The lamp head of a bedside light tilts between two arms. Your part is its middle: it carries the pivots, and it is clamped between the shade in front and the cap behind.

Origin on the tilt axis; x along it, z along the beam, mm. The cap's rim is at z = -2.7 and the shade's back at z = 3.3. Both are hexagons 38.5 across flats with corners on the x axis. Two M3 screws pass through at x = ±15.3.

The arms end in rings 6 thick, from x = 23 to 29 on each side, 14.4 across, with a 5.9 bore. Each ring has a gap 3.3 wide, and a silicone plug opposite the gap presses on the pivot with 2.4 N. The arms are screwed to one yoke. The lamp tilts through 292° between them, and at one angle on the way its beam points along the gaps. The rings must not slip off sideways in use.

Four LEDs sit in the shade at x, y = ±6.7. Their flanges, 5.8 x 1, stand out of its back, with leads 0.5 thick and 2.54 apart along x. They must not be pushed back. 20 a year, indoors.

Pivots made in one piece with the plate stay in line and can't unscrew. The plate is a 6 mm hexagon that fills the space between shade and cap.

On each side a shoulder ends at 22.7 mm, 0.3 mm short of the ring. A 5.6 mm trunnion runs on to 32.4 mm, with its end chamfered to ride over the silicone plug. Beyond the ring stands a 2.8 mm lug, 7.5 mm high from the axis. It passes the 3.3 mm gap when the two line up, and holds the ring when they don't. They do line up at one angle within the lamp's travel, where the beam points along the gaps. There only the arms' stiffness keeps the rings on: one would have to be bent out about 9 mm to leave its trunnion.

Clear PLA is printed flat on the back face, in 0.1 mm layers for rounder trunnions. The back lies 2.7 mm from the axis, so each trunnion rests on the bed with a narrow flat and its layers run lengthwise. The lugs print upright, across their layers, and are the weak feature.

Seats 1 mm deep trap the LEDs' flanges, and 4.6 x 2 mm slots pass their leads.

The model, in build123d:

```python
"""Pivot plate."""

from build123d import *

M3_CLEAR = 3.4
FIT = 0.2  # room all round each LED's flange
PLATE_T = 6  # this plate, and the arms' rings
ARM_X = 23  # the rings' inner faces
HEX_AF = 38.5
HEX_R = 2
PLATE_Z = -2.7  # its back; the trunnions lie on the print bed with a narrow flat
TRUNNION_D, TRUNNION_X, TRUNNION_CHAMFER, SIDE_PLAY, PAD_W = 5.6, 32.4, 0.6, 0.3, 8
LUG_D, LUG_H = 2.8, 7.5  # they keep the rings on the trunnions
SHADE_SCREWS = [(-15.3, 0), (15.3, 0)]
LED_PITCH = 13.4
FLANGE_D = 5.8
FLANGE_H = 1
LEAD_SLOT = (4.6, 2)
PLATE_TOP = PLATE_Z + PLATE_T
LEDS = [(x * LED_PITCH / 2, y * LED_PITCH / 2) for x in (-1, 1) for y in (-1, 1)]
LOW = (Align.CENTER, Align.CENTER, Align.MIN)


def hexagon(across_flats, z, inset=0, corner=None):
    """A section of the lamp head, with its corners on the tilt axis."""
    with BuildSketch(Plane.XY.offset(z), mode=Mode.PRIVATE) as section:
        RegularPolygon(across_flats / 2 - inset, 6, major_radius=False)
        fillet(section.vertices(), corner or max(HEX_R - inset, 1))
    return section.sketch


def at_height(part, z):
    return part.edges().filter_by(Plane.XY).filter_by_position(Axis.Z, z - 0.01, z + 0.01)


with BuildPart() as plate:
    with BuildSketch(Plane((0, 0, 0), (1, 0, 0), (0, 1, 0))) as trunnions:
        Rectangle(2 * TRUNNION_X, TRUNNION_D / 2, align=(Align.CENTER, Align.MIN))
        chamfer(trunnions.vertices().group_by(Axis.Y)[-1], TRUNNION_CHAMFER)  # leads in over the friction plug
    revolve(axis=Axis.X)
    split(bisect_by=Plane.XY.offset(PLATE_Z))
    extrude(hexagon(HEX_AF, PLATE_Z), amount=PLATE_T)
    with Locations((0, 0, PLATE_Z)):  # shoulders for the rings
        Box(2 * (ARM_X - SIDE_PLAY), PAD_W, PLATE_T, align=LOW)
    with Locations(*[(side * (ARM_X + PLATE_T + SIDE_PLAY + LUG_D / 2), 0) for side in (-1, 1)]):  # bayonet lugs pass the rings' gaps
        Cylinder(LUG_D / 2, LUG_H, align=LOW)
    fillet(at_height(plate, LUG_H), LUG_D / 4)
    with Locations(*[(x, y, PLATE_TOP) for x, y in LEDS]):  # seats that trap the LEDs' flanges
        Hole(FLANGE_D / 2 + FIT, FLANGE_H)
    with BuildSketch(Plane.XY.offset(PLATE_Z)):  # slots for their leads
        with Locations(*LEDS):
            SlotOverall(*LEAD_SLOT)
    extrude(amount=PLATE_T, mode=Mode.SUBTRACT)
    with Locations(*SHADE_SCREWS):
        Hole(M3_CLEAR / 2)

result = plate.part
```
